This crank carries the two pedals of a small exerciser, opposite each other on a radius of 85 to 115 mm, and also serves as the shaft that its friction brake grips. From the middle plane outwards it meets split shells 46.5 mm long that will be grooved to suit it, in a sleeve of 32.1 mm bore that it must be threaded through; two 6 mm wide collars, 47.4 mm apart, that slide on from its ends; a housing that reaches 33.5 mm out; and pedals centred at 118 mm, each needing 79.8 mm of straight spindle between an inner stop ring, 12 mm long, which seats on the bend and takes up 6 mm of the straight, and an 18 mm washer at the tip. Each pedal takes 250 N at once, the brake holds back 3.3 N m and heats the shaft to about 120 C, nothing is oiled, and the yearly need is 100,000.

With both pedals loaded, the worst section is at the shells' ends: 250 N x 94.7 mm = 23.7 N m of bending and 250 N x 100 mm = 25 N m of twist. In a 12.7 mm rod that makes 160 MPa, less than half the yield of S355. A 10 mm rod would reach about 330 MPa.

One rod with four bends in a single plane has no joints to carry that twist. All bends share a 19 mm radius, 1.5 diameters, so one tool makes them on a CNC bender. The straight middle runs 34 mm each way and leaves room for the collars, which end at 29.7 mm. The arms lie 53 mm out, so their inner faces clear the housing by 13 mm.

Each tip is drilled and tapped M6, 13 mm deep, for the screw that holds the washer. The ends have a 0.5 mm chamfer. Chrome gives the dry shells a hard, smooth surface that doesn't rust.

The crank can burn the user. It leaves the housing bare, only 10 mm past the shells, so after hard use the metal there is not far below the shaft's 120 C, and bare metal burns skin within a second at about 70 C. The housing's designer is therefore asked for a yellow hot-surface sign (ISO 7010 W017), a triangle of 25 mm a side, on both the front and the rear wall. Its centre lies 40 mm from the shaft toward the brake's knob and 25 mm below it, where both walls are flat and free. The manual must say to let the crank cool before anyone touches it. Sign and manual only warn: the metal stays bare and as hot.

The model, in FreeCAD:

```python
"""Crank."""

import math

import FreeCAD as App
import Part
from FreeCAD import Vector

ROD_D = 12.7
THROW = 100
CRANK_Y = 53
BEND_R = 19
END_PLAY = 0.4
STOP_L = 6
TIP_SCREW_D = 6
TIP_TAP = 13
TIP_DRILL = 17
PEDAL_L = 95
RECESS_L = 8
PEDAL_SEAT = PEDAL_L / 2 - RECESS_L + END_PLAY
PEDAL_Y = CRANK_Y + BEND_R + STOP_L + PEDAL_SEAT
CRANK_TIP = PEDAL_Y + PEDAL_SEAT


def line(x1, y1, x2, y2):
    return Part.LineSegment(Vector(x1, y1, 0), Vector(x2, y2, 0)).toShape()


def bend(x, y, start, end):
    """Bend around (x, y) from the start angle to the end angle."""
    points = [
        Vector(x + BEND_R * math.cos(a), y + BEND_R * math.sin(a), 0)
        for a in (math.radians(d) for d in (start, (start + end) / 2, end))
    ]
    return Part.Arc(*points).toShape()


path = Part.Wire(
    [
        line(-THROW, -CRANK_TIP, -THROW, -CRANK_Y - BEND_R),
        bend(-THROW + BEND_R, -CRANK_Y - BEND_R, 180, 90),
        line(-THROW + BEND_R, -CRANK_Y, -BEND_R, -CRANK_Y),
        bend(-BEND_R, -CRANK_Y + BEND_R, 270, 360),
        line(0, -CRANK_Y + BEND_R, 0, CRANK_Y - BEND_R),
        bend(BEND_R, CRANK_Y - BEND_R, 180, 90),
        line(BEND_R, CRANK_Y, THROW - BEND_R, CRANK_Y),
        bend(THROW - BEND_R, CRANK_Y + BEND_R, 270, 360),
        line(THROW, CRANK_Y + BEND_R, THROW, CRANK_TIP),
    ]
)

profile = Part.Wire(
    Part.makeCircle(ROD_D / 2, Vector(-THROW, -CRANK_TIP, 0), Vector(0, 1, 0))
)
crank = path.makePipeShell([profile], True, False)
tip_edges = [
    e for e in crank.Edges if abs(abs(e.CenterOfMass.y) - CRANK_TIP) < 1e-4
]
crank = crank.makeChamfer(0.5, tip_edges)

# for the pedal screws
tip = Vector(THROW, CRANK_TIP, 0)
down = Vector(0, -1, 0)
screw_hole = Part.makeCylinder(TIP_SCREW_D / 2, TIP_TAP, tip, down).fuse(
    Part.makeCylinder(TIP_SCREW_D / 2 - 0.5, TIP_DRILL, tip, down)
).removeSplitter()
crank = crank.cut(screw_hole).cut(
    screw_hole.rotated(Vector(0, 0, 0), Vector(0, 0, 1), 180)
)

result = crank
Part.show(result)
```
